Design the cross wall that keeps a milling machine's box-shaped bridge square. Inside, the box measures 835 mm from front to rear plate and 1,290 mm from floor to roof. A carriage hangs on two rails on the bridge's front, 880 mm apart in height; at worst it pulls the upper one forward and pushes the lower one back with about 40 kN each. A cable tray 450 mm wide runs through all these walls on the box's centreline, its underside 725 mm above the box's floor, and a fitter has to crawl through below it. Each bridge has eight such walls, which makes 48 a year.

A solid plate would be stiffest, but the tray and a fitter must pass. So this is a frame: an 835 × 1,290 mm plate with a round-ended opening, 450 mm wide and 900 mm high. The tray meets the opening's straight sides and leaves 530 mm of height beneath it.

The rim is 192 mm wide at the sides and 195 mm at top and bottom, so no side is markedly weaker. About half the rails' couple racks the frame: 0.5 × 40 × 880 / 1,290 = 13.6 kN. Over the 900 mm opening that bends each upright with 13.6 × 0.9 / 4 = 3.1 kN m. At 20 mm thick an upright has 20 × 192² / 6 = 123,000 mm³, so it sees 25 MPa.

S355 plate, cut to outline, welds straight into the box.

The model, in build123d:

```python
"""Bridge diaphragm, drawn lying flat: y points to the roof, and the origin is the middle of one face, 645 mm above the box's floor."""

from build123d import *

BRIDGE_BOTTOM = 2980
BRIDGE_TOP = 4310
BRIDGE_DEEP = 900
BRIDGE_REAR_T = 25
BRIDGE_FRONT_T = 40
BRIDGE_T = 20
BRIDGE_INSIDE = BRIDGE_DEEP - BRIDGE_REAR_T - BRIDGE_FRONT_T
BRIDGE_CEILING = BRIDGE_TOP - BRIDGE_T
MANHOLE_W = 450
MANHOLE_H = 900
bottom = BRIDGE_BOTTOM + BRIDGE_T

with BuildPart() as part:
    with BuildSketch():
        Rectangle(BRIDGE_INSIDE, BRIDGE_CEILING - bottom)
        SlotOverall(MANHOLE_H, MANHOLE_W, rotation=90, mode=Mode.SUBTRACT)
    extrude(amount=BRIDGE_T)

result = part.part
```
